- Marks the charging point on a robot's orange rear cover, so that users find it at a glance, and backs up the cover where the plug is pushed in by hand.
- Lies flat on the cover, which is 1.5 mm thick.
- Charger socket: 12 mm threaded bush with a 13.8 mm front rim. Its nut tightens behind the cover.
- Charge lamp: 8 mm threaded bush with a 10 mm rim, 20 mm to one side of the socket, held the same way.
- Used indoors and handled daily.
- Quantity: 150 a year.

Socket and lamp already clamp whatever lies under their rims, so this can be a flat plate without screws of its own. I cut it by laser from 1.5 mm 5052, tumble the edges and powder coat it silver, to stand out from the orange.

The holes are 12.5 and 8.5 mm, which leaves 0.25 mm round each bush for the coating. The plate is 44 x 24 mm. That gives the socket's hole the same 5.75 mm of metal at the end and at both long edges, so the rim sits well inside. Corners of 3 mm radius leave nothing sharp to catch a hand. With the cover it makes 3 mm of metal behind the plug.

CAD program (FreeCAD, mm):

```python
"""Port plate."""

import FreeCAD as App
import Part
from FreeCAD import Vector

SKIN = 1.5  # thickness of the plate
PANEL_PLAY = 0.25  # round a fitting in a coated panel
PORT_PLATE = (44, 24)
PORT_SPREAD = 10
SOCKET_D, PILOT_D = 12, 8

length, width = PORT_PLATE
plate = Part.makeBox(length, width, SKIN, Vector(-length / 2, -width / 2, 0))
corners = [
    e for e in plate.Edges
    if abs(e.Vertexes[0].Z - e.Vertexes[-1].Z) > SKIN / 2
]
plate = plate.makeFillet(3, corners)

socket = Part.makeCylinder(SOCKET_D / 2 + PANEL_PLAY, SKIN + 2, Vector(-PORT_SPREAD, 0, -1))
pilot = Part.makeCylinder(PILOT_D / 2 + PANEL_PLAY, SKIN + 2, Vector(PORT_SPREAD, 0, -1))
plate = plate.cut(socket).cut(pilot)

result = plate
Part.show(result)
```
